Design the outer half of a toy robot's left foot. Datum: the sole's centre at floor level; give distances outward, back and up.

- Other half: meets it on a plane 0.2 mm out at the floor, leaning 3 degrees inward as it rises. Its two 2.6 × 8 mm screws point outward, one 48 forward and 24 up, the other 44 back and 40 up; their seats are 9.5 and 11.5 out. Its rim has a rebate for a tongue, 0.6 mm deep, from 0.7 mm under the skin inward.
- Ankle axis: 8 back, 50 up. The shin's post is 8.9 mm across at 17.7 out; its cheek, 37 mm across, starts at 17.9 out. The foot swings 5 degrees each way.
- Levelling link: on a 3 mm pin 25.1 back and 60.3 up, which ends 5.5 out. The link's outer face is 1 mm inside the datum. It pushes or pulls with 60 N, shared by both halves.
- Sole: two 2.6 × 8 mm screws from below, 21.5 out, 15 forward and 19 back; their seats are 9 up.
- Wheels fill 18.5 out and 26 up; the gear case fills 9.3 out and 32.4 up.
- Two motor wires rise beside the link.

A half shell in white ABS with 1.6 mm walls covers the wheels and drive, and closes round the ankle when the two halves are screwed together. The shin's post runs in a 9 mm eye in the outer wall. Round it the shell is sunk to 38.4 mm across, so that the shin's cheek can turn in it.

The link's pin sits in a tubular post, 6.2 mm across at its mouth, that grows from the wall. Its share is 30 N at about 14 mm from the root, or 30 × 14/28 = 15 MPa, which ABS carries. The opening for the link reaches 4 mm past it to let the wires through.

Two lugs stand on the sole's screw seats. Their holes run upward, across the mould's pull, so slides core them. Two more bosses take the screws from the inner half. Two fine grooves, 0.4 mm deep, run along the side as decoration.

CAD program (CadQuery, mm):

```python
"""Left foot outer. x runs outward from the robot's middle, y back and z up from the floor; the sole's centre is at x = 43.5."""

import math
import cadquery as cq


def sin(angle):
    return math.sin(math.radians(angle))


def cos(angle):
    return math.cos(math.radians(angle))


def tan(angle):
    return math.tan(math.radians(angle))


def sign(value):
    return math.copysign(1, value)


def polar(centre, radius, angle):
    return centre[0] + radius * cos(angle), centre[1] + radius * sin(angle)


def bearing(start, end):
    return math.degrees(math.atan2(end[1] - start[1], end[0] - start[0]))


def rectangle(a0, a1, b0, b1, radius=0):
    return [(a0, b0, radius), (a1, b0, radius), (a1, b1, radius), (a0, b1, radius)]


WALL = 1.6
DRAFT = 1.5
CORE_DRAFT = 0.8  # bosses, ribs and bores
SEAM = 0.1  # each half stops this short of the middle, so that the bosses bear
LIP, LIP_HEIGHT, LIP_PLAY = 0.7, 0.5, 0.06  # the step in a rim: how far inside the skin it lies, its height and its clearance
CLOSE_PLAY = 0.15
SCREW = 2.6
PILOT, PILOT_DEPTH = 0.79, 8.4  # a pilot hole's size and greatest depth, in screw diameters
BOSS, WELL_BOSS = 5.5, 7.9  # a screw's boss, and the boss round the well that its head lies in
FAR = 70  # features that end in a wall are drawn this long
END_PLAY = 0.2
SOLE_WELL_TOP = 9
SOLE_SCREWS = [(21.5, y) for y in (-15, 19)]
LEG_SEAM_X, LEG_SEAM_Z, LEG_SPLAY = 33, 205, 3
ANKLE = (8, 50)
SHIN_LINK_FOOT = polar(ANKLE, 20, 31)
SHIN_LINK_X = 39
LINK_WIDTH = 7
LEG_PIN, LEG_PIN_LENGTH = 3, 20
ANKLE_FACE = 61.2
ANKLE_BARREL_D = 26
ANKLE_DISC_D = 37
ANKLE_SCREW_X = 27
FOOT_X = 43.5
# height, front, back and outer side
FOOT_ROWS = [(7, -53.5, 57, 73.5), (12, -57, 58.5, 75.5), (20, -58.5, 58, 76), (31, -54.5, 56, 73.5), (39, -46, 54, 71),
             (47, -30, 50, 68), (51, -20, 45, 65)]
TOE_BEVEL, HEEL_BEVEL, FOOT_CROWN_ANGLE, FOOT_CORNER = (11, 15), (8.5, 11), 7, 9
FOOT_NECK, FOOT_NECK_X = [(-18.6, 42), (36, 46), (36, 62, 5), (30, 67.5, 5), (17, 67.5, 4), (-18, 56, 4)], 59
INSTEP, INSTEP_HALF = [(-32.5, 40), (-31, 53, 9), (-24.5, 60.5, 7), (-10, 60.5, 2), (-6, 40)], 11
FOOT_SCREWS = [(-48, 24, 53), (44, 40, 55)]
FOOT_LINES = [[(-41, 37), (-33, 35, 8), (-23, 41, 8), (-11, 28, 10), (30, 26, 8), (40, 33, 4), (52, 34)],
              [(-46, 30), (-38, 27, 8), (-27, 33, 8), (-14, 18, 10), (36, 16, 6), (44, 22, 4), (55, 22)]]
LINE_WIDTH, LINE_DEPTH = 1, 0.4

RIM = cq.Plane(origin=(LEG_SEAM_X + SEAM * cos(LEG_SPLAY), 0, LEG_SEAM_Z + SEAM * sin(LEG_SPLAY)),
               xDir=(0, 1, 0), normal=(cos(LEG_SPLAY), 0, sin(LEG_SPLAY)))


def spot(axis, level, a, b):
    """A point at that level along the axis; a and b are its other two coordinates, in their order."""
    return cq.Vector(*{"X": (level, a, b), "Z": (a, b, level)}[axis])


def side_normals(points):
    sides = list(zip(points, [*points[1:], points[0]]))
    turn = sign(sum(p[0] * q[1] - q[0] * p[1] for p, q in sides))
    return [cq.Vector(q[1] - p[1], p[0] - q[0]).normalized() * turn for p, q in sides]


def grown(points, by):
    """An outline of corners (a, b, radius) with its sides moved outward, all alike or each by its own amount."""
    normals, out = side_normals(points), []
    by = by if isinstance(by, list) else [by] * len(points)
    for k, (a, b, *radius) in enumerate(points):
        before, after, mean = normals[k - 1], normals[k], (by[k - 1] + by[k]) / 2
        fold = after - before
        slip = (by[k] - by[k - 1]) / max(fold.Length ** 2, 0.2)
        move = (before + after) * (mean / (1 + before.dot(after))) + fold * slip
        convex = sign(after.dot(cq.Vector(a - points[k - 1][0], b - points[k - 1][1])))
        out.append((a + move.x, b + move.y, max(radius[0] + convex * mean, 0.3) if radius and radius[0] else 0))
    return out


def outline(points, place):
    """A closed wire round corners (a, b, radius); place puts (a, b) into space."""
    flat, marks, edges = [cq.Vector(p[0], p[1]) for p in points], [], []
    for k, corner in enumerate(flat):
        back, on = flat[k - 1] - corner, flat[(k + 1) % len(flat)] - corner
        if len(points[k]) < 3 or not points[k][2]:
            marks.append([corner])
            continue
        half = math.degrees(back.getAngle(on)) / 2
        shares = [0.49 if len(p) > 2 and p[2] else 0.9 for p in (points[k - 1], points[(k + 1) % len(flat)])]
        setback = min(points[k][2] / tan(half), shares[0] * back.Length, shares[1] * on.Length)
        middle = (back.normalized() + on.normalized()).normalized() * (setback * (1 - sin(half)) / cos(half))
        marks.append([corner + back.normalized() * setback, corner + middle, corner + on.normalized() * setback])
    marks = [[place(p.x, p.y) for p in mark] for mark in marks]
    for mark, following in zip(marks, [*marks[1:], marks[0]]):
        edges += [cq.Edge.makeThreePointArc(*mark)] if len(mark) == 3 else []
        edges.append(cq.Edge.makeLine(mark[-1], following[0]))
    return cq.Wire.assembleEdges(edges)


def prism(points, start, end, draft=DRAFT, t=0):
    """An outline drawn along x from start to end, narrowing by the draft; t draws its sides and its end in."""
    end -= t * sign(end - start)
    wires = [outline(grown(points, -t - abs(level - start) * tan(draft)), lambda a, b: spot("X", level, a, b)) for level in (start, end)]
    return cq.Solid.makeLoft(wires, True)


def turned(at, profile):
    """A closed profile of corners (radius, level, rounding) revolved about the line along x through at."""
    section = cq.Face.makeFromWires(outline(profile, lambda radius, level: spot("X", level, at[0] + radius, at[1])))
    return cq.Solid.revolve(section, 360.0, spot("X", 0, *at[:2]), spot("X", 1, *at[:2]))


def drum(at, profile, t=0):
    """A full round body under a profile of corners (radius, level, rounding), drawn in by t."""
    closed = [(0, profile[0][1]), *profile, (0, profile[-1][1])]
    return turned(at, grown(closed, [-t] * (len(closed) - 1) + [0]))


def rod(at, d, start, end, draft=0):
    """A round pin or hole of diameter d at its start, narrowing by the draft."""
    return drum(at, [(d / 2, start), (d / 2 - abs(end - start) * tan(draft), end)])


def tube(at, d, bore, start, end, draft=CORE_DRAFT):
    """A hollow boss with its mouth at start; its wall thickens toward its root."""
    slope = abs(end - start) * tan(draft)
    return turned(at, [(bore / 2, start), (d / 2, start), (d / 2 + slope, end), (max(bore / 2 - slope, 0.3), end)])


def drawn_in(sections, t, open_ends):
    """The sections of a body whose faces lie t further in, measured square to them. An open end runs out instead."""
    def slopes(first, second):
        moves = [cq.Vector(q[0] - p[0], q[1] - p[1]) for p, q in zip(first[1], second[1])]
        return [n.dot(moves[k] + moves[(k + 1) % len(moves)]) / 2 / (second[0] - first[0]) for k, n in enumerate(side_normals(first[1]))]

    def between(level, first, second):
        f = (level - first[0]) / (second[0] - first[0])
        return level, [(p[0] + f * (q[0] - p[0]), p[1] + f * (q[1] - p[1]), p[2]) for p, q in zip(first[1], second[1])]

    bands, inner = [slopes(a, b) for a, b in zip(sections, sections[1:])], []
    for (level, points), below, above in zip(sections, [bands[0], *bands], [*bands, bands[-1]]):
        s, u = max(zip(below, above), key=lambda pair: abs(pair[0]) + abs(pair[1]))
        shift = t * (s + u) / (math.hypot(1, s) + math.hypot(1, u))
        inner.append((level + shift,
                      grown(points, [(p + q) * shift / 2 - t * (math.hypot(1, p) + math.hypot(1, q)) / 2 for p, q in zip(below, above)])))
    low, high = sections[0][0] + (-0.5 if open_ends[0] else t), sections[-1][0] - (-0.5 if open_ends[1] else t)
    kept = [k for k in range(1, len(inner) - 1) if low + 0.2 < inner[k][0] < high - 0.2]
    first, last = (kept[0], kept[-1]) if kept else (1, 0)
    return [between(low, inner[first - 1], inner[first]), *(inner[k] for k in kept), between(high, inner[last], inner[last + 1])]


def lofted(axis, sections, t=0, depth=None, open_ends=(False, False)):
    """A body through sections (level, corners), creased at each. depth(a, b) is a point's distance from the seam, by which
    the two ends take their draft."""
    sections = [(level, [(*p, 0)[:3] for p in points]) for level, points in sections]
    if t:
        sections = drawn_in(sections, t, [is_open and t > 1 for is_open in open_ends])
    low, high = sections[0][0], sections[-1][0]

    def lean(level, a, b):
        return depth(a, b) * tan(DRAFT) * (low + high - 2 * level) / (high - low) if depth else 0

    return cq.Solid.makeLoft([outline(points, lambda a, b: spot(axis, level + lean(level, a, b), a, b)) for level, points in sections], True)


def half_section(seam, top, low, high, low_bevel, high_bevel, crown=3, radius=0):
    """Corners (along the pull, across it) of a half shell from the seam to top. A bevel is (along, across); crown is the walls' draft."""
    past = 4

    def wall(u):
        return (top - seam - u) * tan(crown)

    return [(seam - past, low - past * tan(crown), 0), (top - low_bevel[0], low + wall(low_bevel[0]), radius),
            (top, low + low_bevel[1], radius),
            (top, high - high_bevel[1], radius), (top - high_bevel[0], high - wall(high_bevel[0]), radius),
            (seam - past, high + past * tan(crown), 0)]


def screw_boss(site):
    """A boss with its pilot hole, from a site (a, b, level) toward the outer wall."""
    level = site[2]
    pilot = rod(site, PILOT * SCREW + 0.06, level - 0.5, level + PILOT_DEPTH * SCREW, 0.6)
    return rod(site, BOSS, level, level + FAR, -CORE_DRAFT).cut(pilot)


def rib(a0, a1, b0, b1, start):
    """A rib with its free edge at start, thickening toward the outer wall."""
    return prism(rectangle(a0, a1, b0, b1), start, start + FAR, -CORE_DRAFT)


def groove(points, width):
    """The outline of a band along a line of corners (a, b, radius)."""
    def edge(line):
        ways = [bearing(p, q) for p, q in zip(line, line[1:])]
        means = [ways[0], *(a + ((b - a + 180) % 360 - 180) / 2 for a, b in zip(ways, ways[1:])), ways[-1]]
        return [(*polar(p, width / 2, way + 90), (*p, 0)[2]) for p, way in zip(line, means)]
    return edge(points) + edge(points[::-1])


def seam_x(z):
    return LEG_SEAM_X + (LEG_SEAM_Z - z) * tan(LEG_SPLAY)


def disc_recess(t):
    """Where the disc of the next link overlaps this one."""
    return drum(ANKLE, [(ANKLE_DISC_D / 2 + 0.7, ANKLE_FACE), (ANKLE_DISC_D / 2 + 1.7, ANKLE_FACE + 30)], -t)


def ankle_barrel(t):
    start, end = seam_x(ANKLE[1]) - 5, ANKLE_FACE + 0.02
    return drum(ANKLE, [(ANKLE_BARREL_D / 2 + abs(end - start) * tan(1), start), (ANKLE_BARREL_D / 2, end)], t)


def pin_post(at, link_x):
    """One of the two posts that hold a link's pin, with the link between them."""
    face = link_x + LINK_WIDTH / 2 + END_PLAY
    pin = rod(at, LEG_PIN + 0.14, face - 0.1, link_x + LEG_PIN_LENGTH / 2 + 0.2, 0.6)
    return tube(at, 6.2, 2.4, face, face + FAR).cut(pin)


def foot_loft(t):
    sections = [(z, half_section(seam_x(z), outer, front, back, TOE_BEVEL, HEEL_BEVEL, FOOT_CROWN_ANGLE, FOOT_CORNER))
                for z, front, back, outer in FOOT_ROWS]
    middle = seam_x((FOOT_ROWS[0][0] + FOOT_ROWS[-1][0]) / 2)
    return lofted("Z", sections, t, lambda x, y: x - middle, (True, False))


def foot_skin(t):
    middle = seam_x(55)
    instep = lofted("X", [(middle - 5, grown(INSTEP, 0.4)), (middle + INSTEP_HALF, INSTEP),
                          (middle + INSTEP_HALF + 3.5, grown(INSTEP, -4))], t)
    neck = prism(FOOT_NECK, seam_x(FOOT_NECK[0][1]) - 5, FOOT_NECK_X, DRAFT, t)
    return foot_loft(t).cut(disc_recess(t)).fuse(instep, neck, ankle_barrel(t))


def rim_band(outer, inner):
    """The strip of the rim's plane that lies between two depths under the skin."""
    sheet = cq.Face.makePlane(900, 900, RIM.origin, RIM.zDir)
    wide, narrow = (foot_skin(t).intersect(sheet) for t in (outer, inner))
    return wide.cut(narrow)


# The half shell in front of the rim's plane, with the bosses and ribs that stand in its room
lugs = [rib(y - SCREW, y + SCREW, SOLE_WELL_TOP + 0.08, SOLE_WELL_TOP + 8, FOOT_X + x - 2.6) for x, y in SOLE_SCREWS]
inner = [*lugs, pin_post(SHIN_LINK_FOOT, SHIN_LINK_X), *(screw_boss(site) for site in FOOT_SCREWS)]
gap = prism(rectangle(6, 31, 58.5, 75), seam_x(62) - 3, SHIN_LINK_X + LINK_WIDTH / 2 + 4, 1)
behind = cq.Workplane(RIM).rect(900, 900).extrude(-900).val()
room = foot_skin(WALL).fuse(gap).fuse(behind)
half = cq.Workplane(obj=foot_skin(0)).cut(room.cut(*inner))

# Pilot holes for the sole's screws, and the eye in the wall for the ankle's boss
sole_pilots = (
    cq.Workplane("XY", origin=(FOOT_X, 0, -30))
    .pushPoints(SOLE_SCREWS)
    .circle(PILOT * SCREW / 2)
    .extrude(30 + SOLE_WELL_TOP + 7)
)
pivot_d = WELL_BOSS + 2 * (ANKLE_FACE - ANKLE_SCREW_X) * tan(CORE_DRAFT) + CLOSE_PLAY
pivot_hole = cq.Workplane("YZ", origin=(ANKLE_FACE - 8, *ANKLE)).circle(pivot_d / 2).extrude(9)
half = half.cut(sole_pilots).cut(pivot_hole)

# Grooves in the outer face
lines = cq.Compound.makeCompound([
    cq.Solid.extrudeLinear(
        cq.Face.makeFromWires(outline(groove(line, LINE_WIDTH), lambda a, b: spot("X", FOOT_X + 40, a, b))),
        cq.Vector(-19, 0, 0),
    )
    for line in FOOT_LINES
])
half = half.cut(lines.cut(foot_loft(LINE_DEPTH)))

# The tongue of the stepped rim, which stops at the rim's gaps
rim_faces = (
    half.faces(cq.selectors.ParallelDirSelector(RIM.zDir))
    .filter(lambda face: abs(RIM.toLocalCoords(face.Center()).z) < 0.001)
    .vals()
)
band = rim_band(LIP + LIP_PLAY, WALL - 0.04).intersect(cq.Compound.makeCompound(rim_faces))
for face in band.Faces():
    if face.Area() > 1:
        half = half.union(cq.Solid.extrudeLinear(face, cq.Vector(-(2 * SEAM + LIP_HEIGHT), 0, 0)))

result = half
```
